A rotary engine's exhaust port faces straight down, and the pipe needs something to bolt it on with. We build 20 engines' worth a year.

From the port's centre: the bore is 29, and two M6 threads, 16 deep, lie 28 ahead and 28 behind. The port's face is 46 across and 76 long, with a 1 mm graphite gasket on it, of the same size but with its corners rounded to 14. The pipe is 304 stainless, 32 outside and 29 inside, and will be welded to the underside. Screw heads and locking washers are up to 10.8 across.

The pipe weighs about 0.25 kg with its mass 90 below the flange. It must stand a 12 g launch lengthwise, steady engine vibration and the heat of the exhaust.

Heat and the weld to a 304 pipe settle the material: the same stainless steel, laser-cut from 4 mm plate and deburred. The plate must stay flat on the gasket beside a weld, so I don't go thin.

The outline repeats the gasket's, 46 × 76 with 14 mm corners, and so covers the whole gasket. The hole is 29 mm, level with port and pipe, and leaves no step in the gas. The pipe butts against the underside and is welded round its outside.

Two 6.6 mm holes lie 56 apart. Between the pipe and a locking washer there remain 28 - 16 - 5.4 = 6.6 mm, enough for the weld bead. At launch the pipe pulls with 0.25 × 9.81 × 12 = 29 N, which puts only about 47 N on a screw. Vibration is the harder duty, hence the locking washers.

The model, in CadQuery:

```python
"""Exhaust flange."""

import cadquery as cq

EXHAUST_D = 32
EXHAUST_BOLTS = 56

thick = 4

result = (
    cq.Workplane("XY")
    .box(46, EXHAUST_BOLTS + 20, thick)
    .edges("|Z")
    .fillet(14)
    .faces(">Z")
    .workplane(origin=(0, 0, 0))
    .hole(EXHAUST_D - 3)
    .faces(">Z")
    .workplane(origin=(0, 0, 0))
    .rarray(1, EXHAUST_BOLTS, 1, 2)
    .hole(6.6)
)
```
